Design the carrier that holds a bought control box and its removable battery on a patient lift's mast. Heights run along the mast from the control box's lower end; widths are from the mast's centreline.

- The back of both units lies 32 mm ahead of the mast's axis.
- Two brackets on the mast, 48 mm wide and 4 mm thick, end 29 mm ahead of the axis. Their lower faces are at 82 and 266 mm.
- The control box takes four M5 screws from behind, at ±33 mm, at heights 27 and 122 mm.
- The battery stands on the control box, at 142 mm. Its hook is 28 mm wide with a 3.2 mm gap. It lands at 304 mm, and its tongue hangs 22 mm lower behind. A 14 mm wide barb on the tongue catches under an edge at 285.7 mm.
- Together the units weigh 3.3 kg, and are 112 mm wide. The battery comes off for exchange.
- 150 a year.

Everything here meets in one plane, so a flat plate does the job without a fold. The brackets and the units' backs leave 3 mm between them, and the battery's hook wants the same thickness with 0.2 mm of play. Mild steel is enough for 3.3 kg and welds easily to the brackets.

The plate is 84 × 311 mm and stays hidden behind the units. Laser cutting makes all its openings in one pass:

- Four 5.5 mm holes for the M5 screws.
- A notch in the top edge, 28.4 mm wide, which centres the battery's hook. Its floor is 0.5 mm below the hook, so the notch doesn't hold the battery up.
- A slot 16 × 4.7 mm below it, whose upper edge catches the barb.
- A window of 44 × 150 mm between the two brackets, which saves about 150 g where nothing is fastened.

It is painted with the frame after welding. Some 0.08 mm of paint on each face would leave only 0.04 mm of the hook's play, so the back is masked where the tongue slides: 30 mm wide, from the notch down to the slot's lower edge. That strip is waxed against rust. With the paint on the front, the bare sheet may measure 3.1 mm at most.

CAD program (CadQuery, mm):

```python
"""Box plate. y runs up the mast, and is 118 at the control box's lower end; z = 0 is the face on the brackets."""

import cadquery as cq

LEAD_IN = 0.5
CLEAR = {2: 2.4, 3: 3.4, 4: 4.5, 5: 5.5, 6: 6.6, 8: 9}
GUSSET_T = 4
BOX_PLATE_T, BOX_PLATE_W, BOX_PLATE_FROM, BOX_PLATE_TO = 3, 84, 125, 436
BOX_SCREW_X, BOX_SCREW_UP = 33, (145, 240)
TONGUE_W = 28
TONGUE_L = 22
TONGUE_ROOT = 422
TONGUE_PLAY = 0.2
BARB_W = 14
BARB_L = 3.7
SADDLE_UP = (200, 384)
BOX_WINDOW = (44, 150, 10)  # between the saddles

plate = (
    cq.Workplane("XY")
    .center(0, (BOX_PLATE_FROM + BOX_PLATE_TO) / 2)
    .rect(BOX_PLATE_W, BOX_PLATE_TO - BOX_PLATE_FROM)
    .extrude(BOX_PLATE_T)
    .edges("|Z")
    .fillet(6)
)
window = (
    cq.Workplane("XY")
    .center(0, (sum(SADDLE_UP) + GUSSET_T) / 2)
    .rect(BOX_WINDOW[0], BOX_WINDOW[1])
    .extrude(BOX_PLATE_T)
    .edges("|Z")
    .fillet(BOX_WINDOW[2])
)
tongue = (
    cq.Workplane("XY")
    .center(0, TONGUE_ROOT - LEAD_IN + TONGUE_L / 2)
    .rect(TONGUE_W + 2 * TONGUE_PLAY, TONGUE_L)
    .extrude(BOX_PLATE_T)
)
barb = (
    cq.Workplane("XY")
    .center(0, TONGUE_ROOT - TONGUE_L + BARB_L - (BARB_L + 1) / 2)
    .rect(BARB_W + 2, BARB_L + 1)
    .extrude(BOX_PLATE_T)
)
screws = (
    cq.Workplane("XY")
    .pushPoints([(side * BOX_SCREW_X, up) for side in (1, -1) for up in BOX_SCREW_UP])
    .circle(CLEAR[5] / 2)
    .extrude(BOX_PLATE_T)
)

result = plate.cut(window).cut(tongue).cut(barb).cut(screws)
```
